Please design the hub for a drone's main wheel. There are two wheels to an aircraft, so 80 a year.

Measured from the wheel's mid-plane:

- The solid rubber tyre is 150 mm across and 36 mm wide. It is stretched on to a 92 mm rim and needs a lip 2 mm high and 2 mm wide at each edge, with outer faces at ±13 mm.
- Two sealed bearings, 12 × 28 × 8 mm, have their outer faces at ±13 mm. A 16 mm sleeve, 10 mm long, separates their inner rings on the axle.

A hard landing puts 2.7 kN radially on the wheel. It rolls on wet grass and gravel, never brakes and isn't driven. Mass counts.

Bearing seats and rim must run true to each other, so the hub is turned from 6061 bar. The gaps between the spokes are then milled, and it is anodised against wet.

Each bearing is pressed into a 27.99 mm seat, 8 mm deep, against a 1.5 mm shoulder. The 25 mm bore between them clears the sleeve. The rim is 92 mm across and 26 mm wide, with the two lips that keep the tyre on.

With no brake or drive torque, five slim spokes are enough. Each is 5 mm thick over the full 26 mm width; one alone under 2.7 kN sees about 21 MPa. Rim and bearing ring keep 3 mm of wall, and 4.5 mm radii ease the corners. The weak spot is the rim midway between two spokes, which a drop test has to prove.

The part in CadQuery (millimetres):

```python
"""Main hub."""

import cadquery as cq

LEAD_IN = 0.5
MAIN_WHEEL = (150, 36, 92, 26, 12, 28, 8)
SPOKES = 5
SPOKE = 5
RIM_WALL = 3
RIM_LIP = 2
BEARING_PRESS = 0.01


def turned(*profile):
    """A body of revolution about z, from its (radius, z) outline."""
    return cq.Workplane("XZ").polyline(profile).close().revolve(360, (0, 0, 0), (0, 1, 0))


def hub_blank(wheel):
    _, _, rim, width, _, seat, depth = wheel
    seat -= BEARING_PRESS
    half = [(seat / 2 - 1.5, width / 2 - depth), (seat / 2, width / 2 - depth), (seat / 2, width / 2 - LEAD_IN), (seat / 2 + LEAD_IN, width / 2),
            (rim / 2 + RIM_LIP, width / 2), (rim / 2 + RIM_LIP, width / 2 - RIM_LIP), (rim / 2, width / 2 - RIM_LIP)]
    return turned(*half, *[(r, -z) for r, z in half[::-1]])


def spoke_windows(wheel):
    return (
        cq.Workplane("XY")
        .circle(wheel[2] / 2 - RIM_WALL)
        .circle(wheel[5] / 2 + RIM_WALL)
        .extrude(wheel[3], both=True)
        .polarArray(wheel[2] / 3, 0, 360, SPOKES)
        .rect(wheel[2] / 2, SPOKE)
        .extrude(wheel[3], both=True, combine="cut")
        .edges("|Z")
        .fillet(4.5)
        .rotate((0, 0, 0), (0, 0, 1), 90)
    )


wheel = MAIN_WHEEL

result = hub_blank(wheel).cut(spoke_windows(wheel))
```
